Operators change a drone's 13.5 kg battery many times a day, lifting it straight up with one gloved hand. The battery needs a handle.

- Datum: the centre of a recess in the plastic lid, at the lid's top face.
- The recess is 168 × 24 mm and 9 mm deep. Across its middle lies a finger well, 110 × 72 mm and 36 mm deep.
- On each side of the well, plastic bosses with 2.9 mm bores, 11.5 mm deep, stand under the recess's floor, at x = ±63 and ±75 on its centreline.
- Nothing may stand above the lid.
- Allow for a jerk of twice the weight: 265 N.
- It gets wet, and is handled with chemicals on the gloves.
- 3,000 a year.

The handle is a bar across the finger well. Taking the whole 265 N at the middle of the 126 mm between the inner screws, the moment is 265 × 126 / 4 = 8.3 N m. A section of 22 × 6 mm with rounded edges then sees about 69 MPa, far below what 6061-T6 yields at.

That section exists as flat bar with rounded edges, so the part is a 164 mm length, sawn, drilled in a jig, tumbled and anodised. A mould would add nothing. The 2.5 mm edge radii keep the grip kind to the hand.

Four 3.8 mm holes take 3.5 × 16 mm tapping screws into the bosses. A lift bows the bar and presses its ends onto the recess's floor, so the inner two screws carry it all: 133 N each in a jerk, and some 220 N more if the ends are held level and pry over the 19 mm beyond the screw (265 × 126 / 8 / 19). With 10 mm of thread in the boss, 350 N shears the plastic at about 3 MPa, which it bears easily. Two at each end also stop the bar from turning.

At 6 mm thick, lying on the floor of a 9 mm recess, it leaves 3 mm for the screw heads, which end just below the lid's face. Under the bar 27 mm remains for gloved fingers.

CAD program (CadQuery, mm):

```python
"""Battery handle. Its origin is the bar's own middle, 6 below the datum."""

import cadquery as cq

HANDLE_Y = -22  # the recess's centreline, from the lid's middle; the bar's own holes lie at y = 0
HANDLE_L = 164
HANDLE_W = 22
HANDLE_T = 6

HANDLE_SCREWS = [(s * x, HANDLE_Y) for s in (-1, 1) for x in (63, 75)]
HANDLE_HOLES = [(x, 0) for x, _ in HANDLE_SCREWS]

result = (
    cq.Workplane("XY")
    .box(HANDLE_L, HANDLE_W, HANDLE_T)
    .edges("|X")
    .fillet(2.5)
    .faces(">Z")
    .workplane(origin=(0, 0, 0))
    .pushPoints(HANDLE_HOLES)
    .hole(3.8)
)
```
